Three 6 mm cords of a pelvic belt come up from below and are gripped by three bought cam cleats on the side of an arm. They may arrive at a slant, and must still enter each cleat straight. The cleats are on the arm's outer side and the patient stands on its inner side, so the cords also slant in under the arm. The middle cleat's centre is the datum: the others are 64 mm to either side, each cleat is 20 mm high and held by two M5 screws 34 mm apart, and its cord runs 3 to 13 mm above its base. This part lies between the cleats and the arm's flat face. One cord may take 600 N. Nothing on that face may stand out more than 50 mm, since the arm slides up to a tube. Each machine needs two, so 160 a year.

One plate under all three cleats keeps the guides in line with them and uses the cleats' own screws, so it adds no fasteners. It is milled from 6061-T6 plate.

The base is 196 x 51 mm and 6 mm thick, with six 5.5 mm holes. It runs 40 mm down from the screw line, which is the side that the cords come from. There each cord passes between two lugs, 14 mm wide and 20 mm long, with a 10 mm gap for the 6 mm cord. Their corners are rounded by 5 mm so that a cord slanting along the arm is not cut. But a cord that slants in under the arm bends over the base's lower front edge, which could cut it under load if it were sharp. So the base's front edge is rounded by 2.5 mm, for which the 3 mm below the lugs leave room. The rounding runs all round. The cleats overhang it by 1.5 mm at the top, which does no harm, since a loaded cord presses them onto the base at their lower edge. The lugs are 12 mm high, which covers most of the cord's way through the cleat.

If 600 N pulled sideways at a lug's tip, it would see 600 x 12 / 547 = 13 MPa. The whole part stands out by 18 mm.

CAD program (OpenSCAD, mm):

```openscad
// Fairlead. Carries the three cleats, and leads the belt's ropes up into them.

$fn = 96;
eps = 0.01;

SIDES = [1, -1];  // left, right
CLEAR_5 = 5.5;  // ISO 273 medium
CLEAT_STEP = 64;
CLEAT_HOLES = 34;
FAIRLEAD_L = 196;
FAIRLEAD_Z = [-40, 11];
FAIRLEAD_T = 6;
FAIRLEAD_LUG = 12;
FAIRLEAD_EDGE = 2.5;  // the lugs start 3 above the lower edge
FAIRLEAD_R = 6;

CLEAT_SCREWS = [for (k = [-1, 0, 1], s = SIDES) CLEAT_STEP * k + s * CLEAT_HOLES / 2];

low = FAIRLEAD_Z[0];
high = FAIRLEAD_Z[1];

module rounded_rectangle(size, r) {
    offset(r = r) square([size[0] - 2 * r, size[1] - 2 * r], center = true);
}

// a round corner of the plate, with its upper edge filleted
module corner() {
    rotate_extrude()
        polygon(concat(
            [[0, 0], [FAIRLEAD_R, 0]],
            [for (a = [0 : 3.75 : 90])
                [FAIRLEAD_R - FAIRLEAD_EDGE + FAIRLEAD_EDGE * cos(a),
                 FAIRLEAD_T - FAIRLEAD_EDGE + FAIRLEAD_EDGE * sin(a)]],
            [[0, FAIRLEAD_T]]
        ));
}

// a cord from the patient's side bends over the lower edge
module plate() {
    hull()
        for (s = SIDES, y = [low + FAIRLEAD_R, high - FAIRLEAD_R])
            translate([s * (FAIRLEAD_L / 2 - FAIRLEAD_R), y, 0]) corner();
}

module lugs() {
    for (k = [-1, 0, 1], s = SIDES)
        translate([CLEAT_STEP * k + s * 12, low + 13, FAIRLEAD_T - eps])
            linear_extrude(FAIRLEAD_LUG + eps) rounded_rectangle([14, 20], 5);
}

difference() {
    union() {
        plate();
        lugs();
    }
    for (x = CLEAT_SCREWS)
        translate([x, 0, -eps]) cylinder(d = CLEAR_5, h = FAIRLEAD_T + 2 * eps);
}
```
